Each of two arms that carry a ladle ends in a plate, which is bolted to a cross-wise back plate. Design that end plate; the arm must be removable.

x is from the vehicle's centreline, z from the ladle's tilt axis.

- The back plate is 25 mm thick, with 22 mm holes at x 512, z −150, 25, 170 and 325. Screws can come only from behind, as a bearing housing sits 45 mm in front of its front face.
- The arm's main plate, x 450 to 466, meets yours from z −183 to 362. Its floor meets yours at z −133.
- A sheet cover hangs at x 648.
- Two 7 mm hoses and a 5 mm cable pass through at x 622, z 105 and 25.

A full ladle puts 7.85 kN on each arm, 885 mm ahead of the back plate's front face. The yearly need is 24.

The load makes 7.85 × 0.885 = 6.9 kN m, which tries to pull the top of the plate off. If it pivots on its lower edge, the bolts lie 33, 208, 353 and 508 mm above that edge, and the top one takes about 8.3 kN. That is little for an M20.

There is no room for nuts in front, so the plate carries the threads. I make it 25 mm thick in S355: M20 × 50 screws then use the full 25 mm, and the plate ends 20 mm short of the bearing housing.

The outline is 198 × 545 mm. It covers the full height of the arm's main plate, for a long weld, and stops at the cover. The lower outer corner is cut off at a slant.

Hoses and cable pass through 18 mm holes at their two heights, and two more are left spare. A row of seven 12 mm holes runs up the middle. It is a flat cut plate; only the four M20 threads are machined.

CAD program (build123d, mm):

```python
"""Arm root, drawn flat: x is from the vehicle's centreline, and y is the height above the floor, which is the brief's z plus 880."""

from build123d import *

ROOT_T = 25
ROOT_BOLT_X = 512
ROOT_BOLT_Z = (730, 905, 1050, 1205)
ARM_X = 450
ARM_COVER_X = 590
ARM_FLOOR_Z = 747
SHIELD_X = 650
SHIELD_T = 2


def outline(*corners, mode=Mode.ADD):
    """A polygon in the open sketch; a third number rounds that corner."""
    with BuildSketch() as shape:
        Polygon(*[c[:2] for c in corners], align=None)
        for c in corners:
            if len(c) > 2:
                fillet(shape.vertices().sort_by_distance((*c[:2], 0))[0], c[2])
    add(shape.sketch, mode=mode)


def holes(d, points, mode=Mode.SUBTRACT):
    with Locations(*points):
        Circle(d / 2, mode=mode)


ROOT_BOLTS = [(ROOT_BOLT_X, z) for z in ROOT_BOLT_Z]
ROOT_HOLES = [(572, 790 + 70 * k) for k in range(7)]
ARM_WAY_X, ARM_WAY_Z = 622, (800, 905, 985, 1200)  # holes for the cable (905) and the hoses (985); the other two are spare

with BuildPart() as part:
    with BuildSketch():
        outline((ARM_X, 697), (ARM_COVER_X + 10, 697), (SHIELD_X - SHIELD_T, ARM_FLOOR_Z), (SHIELD_X - SHIELD_T, 1242), (ARM_X, 1242))
        holes(20, ROOT_BOLTS)
        holes(18, [(ARM_WAY_X, z) for z in ARM_WAY_Z])
        holes(12, ROOT_HOLES)
    extrude(amount=ROOT_T)

result = part.part
```
